Design the handle of a single-lever basin tap, for wet or weak hands. 5,000 a year.

Datum: the pivot, on the column's axis, z up. The cartridge offers an 8 mm square post whose top is 19 mm from the pivot. With the tap shut, the post leans 12.5 degrees toward the user; lifting the handle tilts it back by 25 degrees, and it swings 50 degrees each way.

Round the pivot sits a cover cap, part of a 36 mm ball, cut flat at z = 10, with a 23 mm mouth round the post. Inside the mouth, a nut with a 20.6 mm bore ends at z = 7 and the cartridge's housing at z = 5. The tap's column is 38 mm across and ends level with the pivot. In front, the spout's upper face starts at that height, falls by 3.3 degrees and ends 145 mm from the axis; the handle shouldn't reach past it.

Someone may push on the handle's end with 100 N. It must come off for service, but no fastener may be in plain view. It is seen from above, splashed and wiped daily.

A visible, curved shape with a cored underside suits die-cast zinc, polished and chromed. The blade reaches 111 mm from the axis, short of the spout's end, and is 35 mm wide at the tip.

At the hub's edge 100 N makes 9,100 Nmm. A plain 3 mm blade would see 156 MPa there, so its underside swells toward the hub, and that brings the stress down to about 66.

The hub is 40 mm across, with a 36.6 mm bore that clears the ball. Its skirt is cut higher at the back, so it clears the column when lifted. Inside, a boss takes the post, tied to the hub's front by a rib with a cored pocket to keep the walls even.

The socket is drilled and broached 8.1 mm square, leaning 12.5 degrees so that the shut blade lies level. An M5 set screw comes from the front under the blade, out of sight, with a seat for a small plug.

The part in CadQuery (millimetres):

```python
"""Lever, with the tap shut. The origin is on the column's axis, 113 mm below the pivot; z is up, and the blade points to -x, toward the user."""

import math
import cadquery as cq

CERAMIC_CARTRIDGE_TOP = 28  # height of the collar
CERAMIC_CARTRIDGE_H = 42  # height of the lever post's top
CERAMIC_CARTRIDGE_POST = 8  # lever post, square
CARTRIDGE_Z = 90
POST = CERAMIC_CARTRIDGE_POST
LIFT = 25
PIVOT_Z, POST_TOP = (CARTRIDGE_Z + z for z in (CERAMIC_CARTRIDGE_TOP - 5, CERAMIC_CARTRIDGE_H))
LEVER_TOP, LEVER_L, LEVER_TIP_W, LEVER_CORNER, LEVER_T, LEVER_EDGE, LEVER_ROOT = 143, 111, 35, 4, 3, 1, 0.8
KEEL_R, KEEL_H, KEEL_L = 50, 3.9, 108  # the blade's underside swells toward the hub
HUB_Z, HUB_D, HUB_BORE, DRAFT = 117, 40, 36.6, 1
BOSS_Z, BOSS_W, BOSS_FRONT, BOSS_BACK, RIB_Z, RIB_W = 121.5, 13, -10, 4.5, 123.5, 12
POCKET_X, POCKET, POCKET_TOP = -12.2, (4, 7.5), 138.5  # it cores out the rib
POST_HOLE, POST_PILOT, CHIP_ROOM, CORE_X, CORE = 8.1, 8.2, 2, -3, (5.5, 7)
SET_Z = 127.5
SET_D = 5
PLUG_SEAT = 8
PLUG_HOLE = 5.8
PLUG_DEEP = 4.5
PLUG_X = 0.9 - HUB_D / 2  # the spot face that the plug sits on
SHUT = cq.Location((0, 0, PIVOT_Z), (0, 1, 0), -LIFT / 2)  # the cartridge's post leans forward by half its travel when the tap is shut


def tan(degrees):
    return math.tan(math.radians(degrees))


def rounded(length, wide, radius):
    return cq.Sketch().rect(length, wide).vertices().fillet(radius)


def bore(diameter, depth):
    """A cylinder from the plug's spot face into the hub."""
    return cq.Workplane("YZ", origin=(PLUG_X, 0, SET_Z)).circle(diameter / 2).extrude(depth)


def lever_casting():
    under = LEVER_TOP - LEVER_T

    section = cq.Wire.makeCircle(KEEL_R, cq.Vector(0, 0, under - KEEL_H + KEEL_R), cq.Vector(1, 0, 0))
    along = cq.Vector(-KEEL_L, 0, KEEL_H).normalized() * LEVER_L
    keel = cq.Workplane(obj=cq.Solid.extrudeLinear(cq.Face.makeFromWires(section), along)).intersect(
        cq.Workplane("XY").box(3 * LEVER_L, 3 * KEEL_R, under, centered=(True, True, False))
    )

    # it leaves a boss for the post, which a rib ties to the hub's front
    deep = under - HUB_Z
    hollow = cq.Workplane(
        obj=cq.Solid.makeCone(HUB_BORE / 2, HUB_BORE / 2 - deep * tan(1.5 * DRAFT), deep, cq.Vector(0, 0, HUB_Z))
    )
    for z, front, back, wide in ((BOSS_Z, BOSS_FRONT, BOSS_BACK, BOSS_W), (RIB_Z, -HUB_D, 0, RIB_W)):
        hollow = hollow.cut(
            cq.Workplane("XY", origin=((front + back) / 2, 0, z))
            .placeSketch(rounded(back - front, wide, 3))
            .extrude(under - z, taper=-DRAFT)
        )
    hollow = hollow.edges(">Z").fillet(LEVER_ROOT)

    lean = math.atan((HUB_D - LEVER_TIP_W) / 2 / LEVER_L)
    x, y = -HUB_D / 2 * math.sin(lean), HUB_D / 2 * math.cos(lean)
    high = under + LEVER_EDGE - HUB_Z
    lever = (
        cq.Workplane("XY", origin=(0, 0, under))
        .moveTo(x, -y)
        .threePointArc((HUB_D / 2, 0), (x, y))
        .lineTo(-LEVER_L, LEVER_TIP_W / 2)
        .lineTo(-LEVER_L, -LEVER_TIP_W / 2)
        .close()
        .extrude(LEVER_T)
        .edges("|Z and <X")
        .fillet(LEVER_CORNER)
        .faces("|Z")
        .edges()
        .fillet(LEVER_EDGE)
        .union(keel)
        .union(
            cq.Workplane(
                obj=cq.Solid.makeCone(HUB_D / 2 - high * tan(DRAFT), HUB_D / 2, high, cq.Vector(0, 0, HUB_Z))
            )
        )
        .cut(hollow)
    )

    # the skirt rises at the back, to clear the body when it is lifted
    lifted = SHUT * cq.Location((0, 0, 0), (0, 1, 0), -LIFT / 2)
    lever = lever.cut(
        cq.Workplane(cq.Plane(lifted)).workplane(offset=0.5).rect(2 * HUB_D, 2 * HUB_D).extrude(-HUB_D)
    )

    # cored lead for the socket, and pocket
    rise = POCKET_TOP - BOSS_Z
    less = rise * tan(1.5 * DRAFT)
    for x, (length, wide) in ((CORE_X, CORE), (POCKET_X - POCKET[0] / 2, POCKET)):
        lever = lever.cut(
            cq.Workplane("XY", origin=(x, 0, BOSS_Z))
            .placeSketch(
                rounded(length, wide, 1.5),
                rounded(length - 2 * less, wide - 2 * less, 1.5 - less).moved(cq.Location((0, 0, rise))),
            )
            .loft(ruled=True)
        )

    return lever.cut(bore(PLUG_SEAT, -2)).cut(bore(PLUG_HOLE, PLUG_DEEP))


# the socket leans with the post: drilled, then broached square
r, seat = POST_PILOT / 2, POST_TOP - PIVOT_Z
drilled = (
    cq.Workplane("XZ")
    .polyline([(0, 0), (r, 0), (r, seat + CHIP_ROOM), (0, seat + CHIP_ROOM + r / tan(59))])
    .close()
    .revolve(360, (0, 0, 0), (0, 1, 0))
)
broached = cq.Workplane("XY").box(POST_HOLE, POST_HOLE, seat, centered=(True, True, False))

result = (
    lever_casting()
    .cut(cq.Workplane(obj=drilled.val().moved(SHUT)))
    .cut(cq.Workplane(obj=broached.val().moved(SHUT)))
    .cut(bore(SET_D, -PLUG_X - POST / 2))
)
```
